A drone measures its distance to a wall with a 77 GHz radar on a pedestal above its body. The radar needs a weather cover that it can see through, to the front.

The datum is the middle of the pedestal's top face, which is 48 x 54 mm, long side across the aircraft, with 11 mm corners. A lip on it, 43.6 x 49.6 mm and 2 mm high, locates the cover from inside. The radar stands on the lip: 40 mm fore and aft, 28 mm across, its top 28 mm above the datum.

Two tabs rise from the pedestal inside the cover. Their outer faces are 22.6 mm to the left and right, with 2.3 mm pilot holes 8 mm up for 2.9 x 9.5 mm tapping screws. The right hole is 9 mm behind the middle and the left one 9 mm ahead.

Nothing may stick out at the sides. Spray, sun, -20 to 50 °C; no load but handling. We build 100 a year.

The cover has to pass radar waves, so it is plastic, with no metal in front of the sensor. At 100 a year it is printed, in PA12, and dyed rather than painted, which keeps a coat of paint out of the beam.

It is a cap with the pedestal's outline, 48 x 54 mm, and 34 mm high. The walls are 2 mm, even across the front. That leaves a 44 mm room for the 40 mm radar and 0.2 mm a side round the lip. The roof is 2.5 mm thick, 3.5 mm above the radar, and its edge is rounded by 4 mm to shed water.

The two screws go in from the sides, away from the beam. Each sits in a pocket 7 mm across and 2.4 mm deep, so that its head stays inside the outline. A thickened seat behind the pocket reaches in to the tab's face at 22.6 mm, and the screw clamps solid.

What the front wall costs in signal is still to be tested.

The part in CadQuery (millimetres):

```python
"""Radome."""

import cadquery as cq

SIDES = (-1, 1)
WALL = 2  # of the sintered nylon shells
M3_CLEAR = 3.4
HEAD_ROOM = 7
SUNK = 2.4
SENSOR_L = 48
SENSOR_W = 54
SENSOR_H = 34
SENSOR_R = 11


def frame(origin, z, x):
    return cq.Plane(origin=origin, xDir=x, normal=z)


RADOME_SCREWS = [frame((side * 9, side * SENSOR_W / 2, 8), (0, side, 0), (side, 0, 0)) for side in SIDES]


def post(place, d, low, high):
    """Round boss along the z of its place, or a hole if it is cut."""
    return cq.Workplane(place).workplane(offset=low).circle(d / 2).extrude(high - low)


def sunk_seats(body, places):
    for place in places:
        body = (
            body.union(post(place, HEAD_ROOM + 3, -SUNK - WALL, -1))
            .cut(post(place, HEAD_ROOM, -SUNK, 0))
            .cut(post(place, M3_CLEAR, -SUNK - WALL, 0))
        )
    return body


radome = (
    cq.Workplane("XY")
    .rect(SENSOR_L, SENSOR_W)
    .extrude(SENSOR_H)
    .edges("|Z")
    .fillet(SENSOR_R)
    .faces(">Z")
    .edges()
    .fillet(4)
)
cavity = (
    cq.Workplane("XY")
    .rect(SENSOR_L - 2 * WALL, SENSOR_W - 2 * WALL)
    .extrude(SENSOR_H - 2.5)
    .edges("|Z")
    .fillet(SENSOR_R - WALL)
)
radome = sunk_seats(radome.cut(cavity), RADOME_SCREWS)

result = radome
```
